- Closes the open side of a robot column and carries its cables. Quantity: 80 a year.
- Datum: column axis, x outward, y sideways, z above the floor. The column runs from z = 161.7 to 2061.7.
- Room: the carriage passes behind at x = -36, beside at y = ±59.5 and in front at x = -65.
- Supports at x = -39 have M5 threads at y = ±20, z = 174, 660 and 2049.
- Cables: one of 11 mm, one of 8 and two switch leads of 3. They arrive with plugs fitted.
- Earth: a wire of 4.5 ends on the cover, in a lug with an M5 screw at y = 10, z = 242. In one column of four, a second such wire runs up beside the cable of 8 to the robot's top plate.
- Two magnetic switches, 15 x 32 x 6, at y = 0, near z = 954 and 1841, adjustable in height; 15 mm range to a magnet at x = -36.
- A belt clamp, 52 x 30.3 x 224, must come out between z = 1000 and 1600 with the cover in place.
- Snap-on lids: barbs 71.8 across, 7.9 behind the front.

Cables with plugs on can't be threaded through a tube, so this is an open tray, extruded in 6063-T6, 114 mm wide and 14 deep. It clears the carriage by 2.5 mm at each side and 3 mm behind.

Three chambers keep the 11 mm power cable, the switches and the 8 mm encoder cable apart. Most walls are 2 mm. The middle has a 6 mm pad that takes the mounting screws and a T-slot in which the switches slide. From the pad's face to the magnet is 9 mm, well inside the switches' 15.

A window of 61 x 600 mm is milled through the tray's floor for the belt clamp. The upper switch's lead has to get past it, so a rib beside the window holds the lead back, with a notch near each end where it crosses. Grooves in the middle chamber's walls catch the lids. The tray is 1 mm shorter than the column.

The part in CadQuery (millimetres):

```python
"""Column cover. Here z = 0 is the column's mid-height, 1111.7 above the floor."""

import cadquery as cq

CLEARANCE = {3: 3.4, 4: 4.5, 5: 5.5, 6: 6.6, 8: 9}  # ISO 273 medium
FOOT_GAP = 47
FOOT_H = 100
PLATE_T = 15
COLUMN_L = 1900
BASE_Z = FOOT_GAP + FOOT_H
SEAT_CUT = 0.3
COLUMN_Z = BASE_Z + PLATE_T - SEAT_CUT
MIDDLE_Z = COLUMN_Z + COLUMN_L / 2
COVER_W, COVER_D, COVER_WALL, COVER_BACK_X, COVER_L = 114, 14, 2, -39, COLUMN_L - 1
COVER_FRONT_X, DUCT_D, DUCT_R = COVER_BACK_X - COVER_D, COVER_D - COVER_WALL, 0.8
DUCT_W, MIDDLE_W, COVER_PAD_W, COVER_PAD_T = 17, 71, 50, 6  # its three chambers, and the pad that takes screws
COVER_SCREW_Y = 20
DUCT_Y, COVER_PAD_X = (COVER_W - DUCT_W) / 2 - COVER_WALL, COVER_BACK_X - COVER_PAD_T
CATCH_AT = 7.5
CATCH_GROOVE = (2.5, 0.6)
WINDOW_Z = (1000, 1600)
WINDOW_Y = (-27, 34)
WINDOW_R = 6
LEAD_RIB_Y, LEAD_NOTCH_Z, LEAD_NOTCH = -28.5, (260, 1890), (50, 10)
CARRIAGE_TOP = 20
CARRIAGE_L = 350
CARRIAGE_BOTTOM = CARRIAGE_TOP - CARRIAGE_L
END_H = 25
BUFFER_SLEEVE = 60
BUFFER_STROKE = 50
SWITCH_SLOT = (3.4, 1.5, 6, 3)
OVERRUN = 10
BUFFER_REACH = OVERRUN + BUFFER_STROKE + BUFFER_SLEEVE
JOINT_LOWEST = 1150  # lowest height of the carriage's rod joint above the floor
STOP_Z = JOINT_LOWEST + CARRIAGE_BOTTOM - BUFFER_REACH
STOP_COVER_Z = -40
EARTH_D = 4.5
LUG_RISE = EARTH_D / 2 + 1
COVER_BOND, COVER_LUG_Z = (COVER_PAD_X - LUG_RISE, 10), 80


def both(size):
    return -size / 2, size / 2


def bar(x, y, depth, width):
    """A bar of the cover's length, centred at x, y."""
    return cq.Workplane(origin=(x, y, 0)).box(depth, width, COVER_L)


def t_slot(opening, lip, width, depth):
    """A T-slot that opens toward +x at the origin. The die's radius of 0.2 in its corners is left off"""
    return bar(0, 0, 2 * lip, opening).union(bar(-lip - depth / 2, 0, depth, width))


def cover_profile():
    """A tray with three open chambers: for the power cable, the switches and the encoder cable."""
    switch_slot = t_slot(*SWITCH_SLOT)
    profile = bar(COVER_BACK_X - COVER_D / 2, 0, COVER_D, COVER_W).edges("|Z").fillet(DUCT_R)
    for y, width in ((-DUCT_Y, DUCT_W), (0, MIDDLE_W), (DUCT_Y, DUCT_W)):
        profile = profile.cut(bar(COVER_FRONT_X, y, 2 * DUCT_D, width).edges("|Z").fillet(DUCT_R))
    return (
        profile
        .cut(bar(COVER_FRONT_X + CATCH_AT + CATCH_GROOVE[0] / 2, 0, CATCH_GROOVE[0], MIDDLE_W + 2 * CATCH_GROOVE[1]))
        .union(bar(COVER_BACK_X - COVER_PAD_T / 2, 0, COVER_PAD_T, COVER_PAD_W))
        .union(bar(COVER_BACK_X - COVER_D / 2, LEAD_RIB_Y, COVER_D, COVER_WALL))
        .cut(switch_slot.rotate((0, 0, 0), (0, 0, 1), 180).translate((COVER_PAD_X, 0, 0)))
    )


COVER_SCREWS = [(y, z) for z in (*both(COLUMN_L - END_H), STOP_Z + STOP_COVER_Z - MIDDLE_Z) for y in both(2 * COVER_SCREW_Y)]
COVER_LUG = (COVER_BOND[1], COVER_LUG_Z - COLUMN_L / 2)
WINDOW_AT, WINDOW_SIZE = (sum(WINDOW_Y) / 2, sum(WINDOW_Z) / 2 - MIDDLE_Z), [b - a for a, b in (WINDOW_Y, WINDOW_Z)]
WINDOW_AT = (sum(WINDOW_Y) / 2, sum(WINDOW_Z) / 2 - MIDDLE_Z)
LEAD_NOTCHES = [(LEAD_RIB_Y, z - MIDDLE_Z) for z in LEAD_NOTCH_Z]

pad_face = cq.Workplane("YZ", origin=(COVER_PAD_X, 0, 0))
window = pad_face.center(*WINDOW_AT).rect(*WINDOW_SIZE).extrude(COVER_PAD_T).edges("|X").fillet(WINDOW_R)
notches = (
    pad_face.pushPoints(LEAD_NOTCHES)
    .slot2D(sum(LEAD_NOTCH), LEAD_NOTCH[1], 90)
    .extrude(COVER_FRONT_X - COVER_PAD_X)
)
cover = cover_profile().cut(window).cut(notches)
for holes, d in ((COVER_SCREWS, CLEARANCE[5]), ([COVER_LUG], 5)):
    cover = cover.cut(pad_face.pushPoints(holes).circle(d / 2).extrude(COVER_PAD_T))

result = cover
```
